When someone forces a locked blackboard round, its pivot studs turn in the posts. The wing nut on each stud must not be left behind, or it unscrews. The piece between nut and post has to see to that; we need 400 a year.

The stud is 12 mm thick with two flats, 9 mm across. Measured from the outer face of the steel plate on the post, the flats begin 2.5 mm inside it, and the M12 x 1.75 thread begins 2.5 mm outside it and runs on to the tip. The plate's hole is 12.6 mm. The nut's face is 24 mm across and presses with 770 N. Friction against the plate then drags on your piece with about 1.1 N m.

It must slide freely along the stud as things wear, and there's 10 mm of length to spare.

The flats can do the driving, so this is a plain steel washer with a shaped hole. The hole is 9.2 mm across the flats and 12.6 mm across the round. That leaves room to slide, yet only about 1.5 degrees of play each way, which moves the nut by 0.007 mm along its thread, too little to loosen it.

It is 5 mm thick so that its inner half grips plain metal and not thread crests. The 1.1 N m of drag acts on corners about 8 mm apart, which makes some 140 N on each, and mild steel carries that easily.

The outside matches the nut's 24 mm face, which leaves a ring 5.7 mm wide round the plate's hole to take the 770 N. It is laser cut from S235, tumbled to take off the burr that would score the plate, and zinc plated.

The part in CadQuery (millimetres):

```python
"""Keyed washer. Turns with the stud, so that turning the board can't undo the nut."""

import cadquery as cq

STUD = 12
FLATS, KEY_PLAY = 9, 0.2  # across the stud's two flats: 1.5 degrees of play each way in the keyed washer
PLAY = 0.6  # of the stud in its holes
WASHER_D, WASHER_T = 24, 5

hole = (
    cq.Workplane("XY")
    .circle((STUD + PLAY) / 2)
    .extrude(WASHER_T)
    .intersect(cq.Workplane("XY").rect(FLATS + KEY_PLAY, WASHER_D).extrude(WASHER_T))
)
washer = cq.Workplane("XY").circle(WASHER_D / 2).extrude(WASHER_T).cut(hole)

result = washer
```
